The pilot of our drone sees through a small board camera in the nose. Design the upright plate that holds it between the two frame plates.

The frame plates are horizontal circuit boards, 1.6 mm thick and 37 mm apart, face to face. Each has a slot, 11.9 mm long and 1.9 mm wide, one exactly above the other. Your plate stands in the slots, across the direction of flight. The lower frame plate has copper for soldering at its slot; the upper one must lift off for repairs.

Midway between the frame plates, on the slots' centre line, lies the lens axis. The camera looks forward from behind your plate. Its lens is 14 mm across and ends 1 mm short of the plate. Two M2 posts hold the camera, at opposite corners of a 28 mm square round the lens: upper left and lower right, seen from the front.

The camera weighs 16 g, and landings reach 5 g. Cost matters; 3,000 a year.

Solder is the fastening on offer, so the plate is itself a piece of circuit board: 1.6 mm FR4, routed, with gold-plated copper on its tabs. It comes from the same supplier and laminate as the frame plates, which keeps it cheap.

The body is 35 mm wide and 37 mm high and fills the gap between the frame plates. A 10 mm tab at each end passes through the 1.6 mm plate into its slot, with 0.3 mm of play in thickness. The lower tab is soldered. The upper one is only located, so the upper frame plate lifts off. Small reliefs beside the tabs let the shoulders sit flat although the router leaves round corners.

The lens looks through a 20 mm hole. The plate's front face is 2.6 mm ahead of the lens, so the hole's edge stays about 75 degrees off the axis. Two 2.2 mm holes take the M2 screws for the posts. The camera's load is under 1 N.

The model, in CadQuery:

```python
"""Camera plate, drawn flat as seen from the front: x to the right, y up, z forward. The origin lies on the lens axis, in the rear face."""

import math

import cadquery as cq

BOARD_T = 1.6
CLEAR = {2: 2.2, 2.5: 2.7, 3: 3.2}  # clearance holes for M2, M2.5 and M3 screws
GAP = 37  # between the plates
PILOT_PLATE_W = 35
PILOT_TAB = 10
PILOT_EYE = 20
PILOT_HOLES = [(-14, 14), (14, -14)]

half = [(PILOT_TAB / 2, GAP / 2 + BOARD_T, 0.4), (PILOT_TAB / 2, GAP / 2 - 0.8, 0.6), (PILOT_TAB / 2 + 1.4, GAP / 2 - 0.8, 0.6),
        (PILOT_TAB / 2 + 1.4, GAP / 2, 0), (PILOT_PLATE_W / 2, GAP / 2, 1)]  # a tab with the router's relief beside it
top = [(-x, y) for x, y, r in reversed(half)] + [(x, y) for x, y, r in half]
bottom = [(x, -y) for x, y in reversed(top)]

plate = cq.Workplane("XY").polyline(top + bottom).close().extrude(BOARD_T)

# each corner of the half outline occurs in all four quadrants
for x, y, r in half:
    if r:
        plate = (
            plate.edges("|Z")
            .filter(lambda e: math.hypot(abs(e.Center().x) - x, abs(e.Center().y) - y) < 0.01)
            .fillet(r)
        )

plate = (
    plate.faces(">Z")
    .workplane(origin=(0, 0, 0))
    .hole(PILOT_EYE)
    .pushPoints(PILOT_HOLES)
    .hole(CLEAR[2])
)

result = plate
```
